- Takes hot air from a baffle behind a small petrol engine to the open tail of its cowl, and keeps it off the cowl's plastic shells, which soften near 95 °C. Take the air as 150 °C.
- Datum: the crank axis at the baffle's rear face; y to the left, z up, in mm.
- Air arrives through two windows in the baffle: 56 × 62 with corners of 16.8 radius, centred on (0, −87), and 10 × 60 with corners of 3 radius, centred on (70, −73).
- The baffle has M3 threads at (−20, −130), (40, −130), (−34, −22) and (42, −22). The heads of its other screws, 5.7 across, stand on its rear face at y −48.2 and 82.2, each at z −52 and −94.
- A crankcase nose and turning hub, up to 38 in diameter, run aft along the axis.
- The cowl's mouth lies 67 aft, 111 wide, from z −91 to +24; at the baffle the cowl is 194 wide, from z −171 to +40. The propeller's blades turn 5 behind the mouth. Everything shakes with the engine: stay 5 clear of the cowl.
- 60 a year.

The air is too hot for ASA or ABS, so I form the duct from PPSU sheet, which stays stiff above 150 °C. At 60 a year one plug is enough tooling.

The inlet must cover both windows, so it is 110 × 92 mm inside, centred 21 mm to the left. The outlet is 60 × 44 mm, which passes the cowl's mouth with room to shake. Every side leans inward towards the outlet, the steepest by about 3°, so the part draws off its plug in one pull.

The walls are drawn 1.2 mm thick, measured square to the crank axis; the left and lower sides lean by over 30°, so they are 1.0 mm through. Sheet of 1.2 mm won't give that: the 9,700 mm² over the inlet must stretch to about 23,000 mm² of walls and end, which leaves about 0.5 mm. Form the duct from 2.5 mm sheet instead, for walls of about 1.1 mm; the flange then stays near 2.5 mm, not the 1.2 mm drawn. A flat flange round the inlet takes four 3.4 mm holes for the M3 screws. On the left it ends at y = 79, only 0.4 mm short of the baffle's other screw heads, so trim it no wider. Its upper edge would run into the crankcase, so a 22 mm radius is cut out round the crank axis, 3 mm clear of the 38 mm hub size.

The part in CadQuery (millimetres):

```python
"""Outlet duct. x points ahead, y to the left, z up; the brief's datum lies at (BAFFLE_BACK, 0, PROP_Z), which is (-492.97, 0, 350)."""

import cadquery as cq

POD_END = -560
FIREWALL = (-339, 9)
PROP_Z = 350
ISOLATOR_L, ENGINE_PLATE_T, ENGINE_GAP, SHIELD_T = 15, 4.76, 55, 1.21
PLATE_X = FIREWALL[0] - ISOLATOR_L - ENGINE_PLATE_T
ENGINE_X = PLATE_X - ENGINE_GAP

BAFFLE_X = -78
BAFFLE_BACK = ENGINE_X + BAFFLE_X - SHIELD_T
DUCT_T, DUCT_INLET, DUCT_EXIT = 1.2, (21, 275, 110, 92, 22), (0, 294, 60, 44, 14)  # inside: y, z, width, height, corner
DUCT_FLANGE, DUCT_SCREWS = [(-44, 214), (53, 214), (79, 240), (79, 313), (58, 334), (-44, 334)], [(-20, 220), (40, 220), (-34, 328), (42, 328)]


def baffle_plane():
    return cq.Workplane("YZ", origin=(BAFFLE_BACK, 0, 0))


def duct_flange():
    """Seen from ahead."""
    flange = baffle_plane().polyline(DUCT_FLANGE).close().extrude(-DUCT_T).edges("|X").fillet(8)
    return flange.cut(baffle_plane().center(0, PROP_Z).circle(22).extrude(-DUCT_T))


def duct_body(wall):
    """The duct as one solid, wall outside its inside."""
    sections = []
    for x, (y, z, width, height, corner) in ((BAFFLE_BACK, DUCT_INLET), (POD_END, DUCT_EXIT)):
        section = cq.Sketch().rect(width + 2 * wall, height + 2 * wall).vertices().fillet(corner + wall)
        sections.append(section.moved(cq.Location(cq.Vector(y, z, x))))
    return cq.Workplane("YZ").placeSketch(*sections).loft()


result = (
    duct_flange()
    .union(duct_body(DUCT_T))
    .cut(duct_body(0))
    .cut(baffle_plane().pushPoints(DUCT_SCREWS).circle(3.4 / 2).extrude(-DUCT_T))
)
```
